A floating, vibrating plate hangs under the head frame of a concrete screed on rubber mounts, and this bracket joins three of the mounts to the plate. The plate has two uprights, 4 mm thick and 114 mm high above its sole, with outer faces at x 0 and 182 and their outer top edges rounded to 2 mm. They hold M8 nuts at z 100, 84 mm apart along the plate. The mounts have M8 studs 23 mm long, in a row at x 32, 92 and 152, and their seats lie at z 125. If the plate's end lands on a form, the three mounts together load the bracket with about 800 N. It shakes at 50 Hz among cement splash. The uprights are powder coated. 600 are made yearly.

The bracket has to bridge the two uprights, so I fold a channel that straddles them: 5 mm 5052-H32, which bends well and keeps the vibrating mass low. It is 120 mm long, enough for bolts 84 apart. It is powder coated like the uprights, because wet cement attacks bare aluminium.

Its inside width is 182.5 mm. The half millimetre is there for the coats, and the bolts pull the legs in over what remains. The legs reach down to z 86, past the 9 mm bolt holes at z 100. The top's underside is 6 mm above the uprights, so the load goes through the bolted legs and nothing rattles on an edge.

With 267 N on each mount, the middle of the top carries about 20,400 N mm. Across the 10.5 mm hole the section modulus is 109.5 x 25 / 6 = 456 mm³, so 45 MPa. The three 10.5 mm holes take self-clinching nuts, which stay still while the mounts are screwed in from above. All holes are drilled after folding, so bend error doesn't shift them.

The part in CadQuery (millimetres):

```python
"""Tower saddle: the bracket between three rubber mounts and the plate's two uprights.

The solid's x = 0 is the front upright's outer face, and its z = 0 is the mounts' seats, 125 above the plate's sole.
The constants count x from the machine's axle, where that face lies at -1622, and z from the sole.
"""

import cadquery as cq

ISOLATOR_XS = (-1590, -1530, -1470)
PLATE_FRONT = -1622
PLATE_BACK = -1440
SADDLE_Z, SADDLE_T, SADDLE_R, SADDLE_PLAY, PLATE_BOLT_Z, CAPTIVE_HOLE = 125, 5, 7.5, 0.5, 100, 10.5
SADDLE_BACK = PLATE_BACK + SADDLE_PLAY + SADDLE_T
TOWER_BOLT_YS = (-42, 42)

width = 120
bolt_ys = TOWER_BOLT_YS
top_d = CAPTIVE_HOLE
top_holes = [(x - PLATE_FRONT, 0) for x in ISOLATOR_XS]
length = SADDLE_BACK - PLATE_FRONT + SADDLE_T
height = SADDLE_Z - 86

inside = (
    cq.Workplane("XY", origin=(0, 0, -height))
    .box(length - 2 * SADDLE_T, width, height - SADDLE_T, centered=(False, True, False))
    .edges("|Y and >Z")
    .fillet(SADDLE_R)
)
bolt_holes = (
    cq.Workplane("YZ", origin=(-SADDLE_T, 0, 0))
    .pushPoints([(y, PLATE_BOLT_Z - SADDLE_Z) for y in bolt_ys])
    .circle(9 / 2)
    .extrude(length)
)
mount_holes = cq.Workplane("XY").pushPoints(top_holes).circle(top_d / 2).extrude(-SADDLE_T)

result = (
    cq.Workplane("XY", origin=(-SADDLE_T, 0, -height))
    .box(length, width, height, centered=(False, True, False))
    .edges("|Y and >Z")
    .fillet(SADDLE_R + SADDLE_T)
    .cut(inside)
    .cut(bolt_holes)
    .cut(mount_holes)
)
```
